The lower half of a bench vacuum pump's case carries the drive and the mains parts. Datum: centre of the inside floor, x along the case, z up.
- Case: 256 mm long, 90 mm wide. The cover meets it at z = 28.5, with inner faces at y = ±43, and must be centred.
- End caps: 2.9 mm tapping screws along x at y = ±38.5, z = 12.5, both ends.
- Drive: four legs on the floor, M4 screws from below at (±46, ±29).
- Rubber feet: M3 at (±117, ±34).
- Terminal strip: M2.5 at (104, 15) and (104, 23).
- M4 points: capacitor (66, 24.5), cable clip (-92, 10.5), earth (99, -22) and (109, -30.5).
- Carries a 3.4 kg pump; indoors, wiped with water or ethanol.
- Must be earthed.
- 5,000 a year.

Everything except the floor holes is constant along the length, so I extrude the base in 6063-T6, saw it to 256 mm and powder coat it, with the earth points masked.

The floor is 4 mm thick, which gives the M4 screws one diameter of thread without nuts or inserts. The side walls need only 2 mm.

The cap screws bite into 2.3 mm ports that run the full length. Each port is open toward the inside, so the die needs no core for an enclosed hole.

A tongue 1.5 mm thick rises 3 mm above the seam. It stands 0.3 mm inside the cover's wall and centres it.

All 14 floor holes are vertical, so they are drilled and tapped from below in one set-up: four 4.5 mm clearance holes for the drive, four M3, four M4 and two M2.5.

The part in CadQuery (millimetres):

```python
"""Base. Origin on the bench, 14 below the centre of the inside floor."""

import cadquery as cq

CASE_L, CASE_W, CASE_R = 256, 90, 2.5
BOTTOM, SEAM = 10, 42.5  # heights above the bench
WALL, FLOOR = 2, BOTTOM + 4  # the floor takes 1 d of M4
SCREW_PORT_Y, SCREW_PORT_Z = 38.5, 26.5
FEET = [(x, y) for x in (-117, 117) for y in (-34, 34)]
LEG_SCREW = (46, 29)
STRIP = (104, 19)
CAPACITOR_X, CAPACITOR_EAR = 66, 24.5
CLIP_X = -92  # cable clip
EARTHS = [(99, -22), (109, -30.5)]  # from the inlet, and on to the cover

TERMINAL_STRIP_PITCH = 8  # pitch
P_CLIP_NYLON_HX = 10.5  # from the cable's axis to the screw
BASE_CLEAR = [(x * LEG_SCREW[0], y * LEG_SCREW[1]) for x in (-1, 1) for y in (-1, 1)]
BASE_TAPS = {
    2.5: [(STRIP[0], STRIP[1] + side * TERMINAL_STRIP_PITCH / 2) for side in (-1, 1)],
    3: FEET,
    4: [(CAPACITOR_X, CAPACITOR_EAR), (CLIP_X, P_CLIP_NYLON_HX), *EARTHS],
}

inner = CASE_W / 2 - WALL

cavity = (
    cq.Workplane("XY", origin=(0, 0, FLOOR))
    .box(CASE_L, 2 * inner, SEAM - FLOOR, centered=(True, True, False))
    .edges("|X and <Z")
    .fillet(1)
)
base = (
    cq.Workplane("XY", origin=(0, 0, BOTTOM))
    .box(CASE_L, CASE_W, SEAM - BOTTOM, centered=(True, True, False))
    .edges("|X and <Z")
    .fillet(CASE_R)
    .edges("|X and >Z")
    .chamfer(0.4)
    .cut(cavity)
)

# open ports for tapping screws
port_plane = cq.Workplane("YZ", origin=(0, SCREW_PORT_Y, SCREW_PORT_Z))
port = (
    port_plane.circle(3)
    .extrude(CASE_L / 2, both=True)
    .union(port_plane.center(2.5, 0).rect(5, 3.5).extrude(CASE_L / 2, both=True))
    .cut(port_plane.circle(1.15).extrude(CASE_L / 2, both=True))
    .cut(port_plane.polyline([(0, 0), (-4, 2.8), (-4, -2.8)]).close().extrude(CASE_L / 2, both=True))
)

# tongue that centres the cover
tongue = (
    cq.Workplane("YZ")
    .polyline([
        (inner, SEAM - 4),
        (inner, SEAM),
        (inner - 0.3, SEAM),
        (inner - 0.3, SEAM + 3),
        (inner - 1.8, SEAM + 3),
        (inner - 1.8, SEAM - 2),
    ])
    .close()
    .extrude(CASE_L / 2, both=True)
)

for feature in (port, tongue):
    base = base.union(feature).union(feature.mirror("XZ"))

for d, places in {4.5: BASE_CLEAR, **BASE_TAPS}.items():
    holes = (
        cq.Workplane("XY", origin=(0, 0, BOTTOM))
        .pushPoints(places)
        .circle(d / 2)
        .extrude(FLOOR - BOTTOM)
    )
    base = base.cut(holes)

result = base
```
